Two taper roller bearings carry a robot's elbow shaft in one 95 mm bore of an aluminium arm. Their outer rings stand back to back, 86 mm apart, and the rollers push them toward each other with up to 25 kN. This piece takes that thrust. Take as datum the inner face of a 3 mm circlip that lies against one ring; the circlip's lugs reach in to about 74 mm diameter. The other ring's back lies 83 mm from the datum and reaches in to a diameter of about 79. A 67.5 mm sleeve turns inside. Grease comes through a 9 mm hole in the bore's wall, about 28 mm from the datum, and must reach both bearings whichever way the piece is turned. Yearly need: 100.

The length is given: 83 mm between circlip and ring. I turn a C45 ring of 94.8 mm outside, which slips into the bore, and 81 mm inside. Its end faces then cover nearly the whole back of the bearing ring, and 6.7 mm remain round the turning sleeve for grease.

The grease hole could meet the spacer at any angle, so I turn a waist of 90 mm diameter between two 7 mm lands. Grease runs round this channel and goes in through two 5 mm holes, opposite each other at mid-length. The waist reaches from 7 to 76 mm, so it covers the inlet whichever end goes in first.

The waist is the weakest section. It has π/4 × (90² − 81²) = 1,209 mm², less 45 for the holes, so 25 kN gives 21 MPa. The lands guide the ring in the bore and keep it square.

The part in build123d (millimetres):

```python
"""Arm cup spacer."""

from build123d import *

LEAD_IN = 0.5
CUT = Mode.SUBTRACT
ARM_BOSS = 78
ELBOW_BEARING = dict(bore=60, outside=95, width=23, cone=23, cup=17.5, roller=7.6, rollers=27, angle=16)  # 32012 X
ELBOW_CLIP = 3
CUP_SPACER_BORE = 81
CUP_SPACER_WAIST = 90
CUP_SPACER_LAND = 7
CONE_SUNK = 12  # back of each inner ring under its housing's face


def disc(diameter, z0, z1, mode=Mode.ADD):
    with Locations((0, 0, (z0 + z1) / 2)):
        Cylinder(diameter / 2, abs(z1 - z0), mode=mode)


def bore(diameter, z0, z1):
    disc(diameter, z0, z1, CUT)


def drilled(places, diameter, depth):
    with Locations(*places):
        bore(diameter, -depth, 0)


def outline(corners):
    """A sketch through corners (x, y, radius)."""
    with BuildSketch() as sketch:
        with BuildLine():
            Polyline(*[corner[:2] for corner in corners], close=True)
        make_face()
        for x, y, radius in corners:
            if radius:
                fillet(sketch.vertices().sort_by_distance((x, y, 0))[0], radius)
    return sketch.sketch


def spun(corners):
    """A round body from its half section (radius, z, corner radius)."""
    with BuildPart() as part:
        revolve(Plane.XZ * outline(corners), Axis.Z)
    return part.part


def turned(start, outside, inside=(), edge=LEAD_IN):
    """A stepped round body from z = start: each step is (diameter, z where it ends). Every outer corner is chamfered."""
    def side(steps):
        return [(d / 2, z) for (d, end), begin in zip(steps, [start] + [s[1] for s in steps]) for z in (begin, end)]
    points = [Vector(p) for p in side(outside) + side(inside or [(0, outside[-1][1])])[::-1]]
    corners = []
    for before, here, after in zip(points[-1:] + points, points, points[1:] + points[:1]):
        if edge and here.X and (here - before).cross(after - here).Z > 0:
            size = min(edge, 0.4 * (here - before).length, 0.4 * (after - here).length)
            corners += [here + (other - here).normalized() * size for other in (before, after)]
        else:
            corners.append(here)
    return spun([(p.X, p.Y, 0) for p in corners])


def groove(diameter, stations):
    add(turned(stations[0], [(diameter + 10, stations[1])], [(diameter, stations[1])], 0), mode=CUT)


CUP_BACK = CONE_SUNK + ELBOW_BEARING["width"]  # under each face of the elbow
half = ARM_BOSS

length = 2 * (half - CUP_BACK) - ELBOW_CLIP
with BuildPart() as spacer:
    add(turned(0, [(ELBOW_BEARING["outside"] - 0.2, length)], [(CUP_SPACER_BORE, length)]))
    groove(CUP_SPACER_WAIST, (CUP_SPACER_LAND, length - CUP_SPACER_LAND))
    drilled([Rot(0, 0, angle) * Pos(CUP_SPACER_WAIST / 2, 0, length / 2) * Rot(0, 90, 0) for angle in (0, 180)], 5, 8)

result = spacer.part
```
